- Carries a robot's load deck, tower and electronics above an open waist.
- Datum: robot's centre, x left, y rear; z = 0 at its underside.
- Body shell round it: 450 x 709 mm inside, 1.5 mm play. A hatch frame on the right needs 3 mm more, y -176 to 258.
- Below: columns with M8 bolts at (±133, ±260); a welded waist wall, 354 x 616 mm, cut back 50 mm front left and rear right.
- Above: welded 20 mm deck legs at (±176, -191) and (±176, 315), up to 730 N each; tower posts, M5 from below, at (±110, -211) and (±110, -231).
- Motors reach z = 9 within x ±80, y ±40.
- Cable ways 150 x 44 mm at (0, -235), (0, -170), (-25, 151).
- 40 mm fan at (-80, 330), M3 on 32 mm; trays and shell tabs take M4 from above.
- 150 a year.

The deck's legs stand outside the columns, so the floor has to carry their load inward. Three legs stand on or beside the waist wall, which works as a deep rib under the plate. The rear right leg doesn't: the wall is cut back there and the leg overhangs it by 40 mm. Spread over about 100 mm of 4 mm plate, that gives 730 x 40 / (100 x 4² / 6) = 110 MPa, which S235 takes.

Four millimetres also hold the M4 and M3 threads directly, so nobody needs to reach a nut in the waist.

All openings are laser-cut: 220 x 160 mm over the moving motors, three cable ways with 15 mm corners, and a 36 mm hole under the fan. The column holes are 9.5 mm, to take up welding errors between the two frames. There is also a 16 mm hole at the front right, for a blanking plug.

The model, in build123d:

```python
"""Upper floor."""

from build123d import *

WIDTH, LENGTH, CORNER = 453, 712, 40  # plan of all three shells
SKIN = 1.5  # sheet of the shells
SHELL_PLAY = 1.5  # all round between a rolled shell and the frame inside it
UPPER_BOTTOM = 318
HATCH_Y = 41
HATCH = (402, 97)
FLOOR_PLUG_AT, FLOOR_PLUG = (-190, -258), (20, 4.5, 16)  # under the upper floor: head, its height, hole
OMNI_X = 133
OMNI_Y = 260
FLOOR_T = 4
BRACKET_T = 2
FLOOR_TOP = UPPER_BOTTOM + FLOOR_T
DUCTS, DUCT, DUCT_R = [(0, -235), (0, -170)], (150, 44), 15  # cable ways through the waist
FLOOR_DUCTS = DUCTS + [(-25, 151)]  # the battery's leads rise under the tray
TUBE = 20
CROSS_YS = (-191, 62, 315)
POST = (20, 40)
POST_X = 110
POST_Y = CROSS_YS[0] - TUBE / 2 - POST[1] / 2
POST_SCREWS = [(s * POST_X, POST_Y + t * POST[0] / 2) for s in (1, -1) for t in (1, -1)]
TAB_HOLE = 16
TRAY = (320, 330)
TRAY_AT = (0, 52)
TRAY_FOOT = 20
TRAY_SCREWS = [(x, s * (TRAY[1] / 2 + TRAY_FOOT - 8)) for x in (-120, 120) for s in (1, -1)]
FAN, FAN_SCREWS, FAN_AT = (40, 21), 32, (-80, 330)  # over the waist's slot: air comes up from the base and leaves here
CAMERA_Y = 322
CAMERA_FOOT = 27
CAMERA_SCREWS = 60
EAR, EAR_T = 6, 3  # from a bought unit's case to its screws
FUSE = (48, 26, 28)
CHOPPER = (90, 46, 32)
PASS = {2.5: 2.9, 3: 3.4, 4: 4.5, 5: 5.5, 6: 6.6, 8: 9}  # clearance holes, ISO 273
UP = (0, 0, 1)
LEFT = (1, 0, 0)
RIGHT = (-1, 0, 0)
FRONT = (0, -1, 0)
REAR = (0, 1, 0)


def wall(way, along, z):
    """A place on the outside of the shells: z points out, y up."""
    origin = (way[0] * WIDTH / 2, along, z) if way[0] else (along, way[1] * LENGTH / 2, z)
    return Plane(origin, Vector(UP).cross(Vector(way)), way).location


def within(place, spots, z=0):
    return [place * Pos(x, y, z) for x, y in spots]


def grid(dx, dy):
    return [(s * dx / 2, t * dy / 2) for s in (1, -1) for t in (1, -1)]


def row(dx):
    return [(dx / 2, 0), (-dx / 2, 0)]


def seen_from_above(places):
    return [(p.position.X, p.position.Y) for p in places]


def ears(place, unit):
    return within(place, row(unit[0] + 2 * EAR), EAR_T)


CORNERS = grid(2 * OMNI_X, 2 * OMNI_Y)
TABS = [wall(way, along, FLOOR_TOP) * Pos(0, 0, -SKIN) * Rot(-90, 0, 0) for way, along in (
    (FRONT, 130), (FRONT, -130), (LEFT, -120), (LEFT, 200), (RIGHT, -230), (RIGHT, 280), (REAR, 130), (REAR, -130))]
TAB_SCREWS = [tab * Pos(0, TAB_HOLE, BRACKET_T) for tab in TABS]
FUSE_PLACE, CHOPPER_PLACE = Pos(-198, 120, FLOOR_TOP) * Rot(0, 0, 90), Pos(-60, 262, FLOOR_TOP)  # behind the hatch; beside the fan
FLOOR_UNIT_SCREWS = ears(FUSE_PLACE, FUSE) + ears(CHOPPER_PLACE, CHOPPER)
TRAY_PLACE = Pos(*TRAY_AT, FLOOR_TOP)
CAMERA_PLACE = Pos(0, CAMERA_Y, FLOOR_TOP)
CAMERA_FOOT_SCREWS = [(x, -CAMERA_FOOT) for x, _ in row(CAMERA_SCREWS)]


def plan(inset=0):
    """The shells' outline seen from above, so much further in."""
    with BuildSketch() as sketch:
        RectangleRounded(WIDTH - 2 * inset, LENGTH - 2 * inset, CORNER - inset)
    return sketch.sketch


def holes(spots, d):
    with Locations(*spots):
        Circle(d / 2, mode=Mode.SUBTRACT)


with BuildPart() as part:
    with BuildSketch():
        add(plan(SKIN + SHELL_PLAY))
        with Locations((-WIDTH / 2, HATCH_Y)):  # room for the hatch's frame
            RectangleRounded(12, HATCH[0] + 32, 2, mode=Mode.SUBTRACT)
        with Locations(*FLOOR_DUCTS):
            RectangleRounded(*DUCT, DUCT_R, mode=Mode.SUBTRACT)
        RectangleRounded(220, 160, 25, mode=Mode.SUBTRACT)
        holes([FAN_AT], FAN[0] - 4)
        holes([FLOOR_PLUG_AT], FLOOR_PLUG[2])
        holes(seen_from_above(within(Pos(FAN_AT), grid(FAN_SCREWS, FAN_SCREWS))), 3)
        holes(CORNERS, PASS[8] + 0.5)
        holes(POST_SCREWS, PASS[5])
        holes(seen_from_above(TAB_SCREWS + FLOOR_UNIT_SCREWS + within(TRAY_PLACE, TRAY_SCREWS) + within(CAMERA_PLACE, CAMERA_FOOT_SCREWS)), 4)
    extrude(amount=FLOOR_T)

result = part.part
```
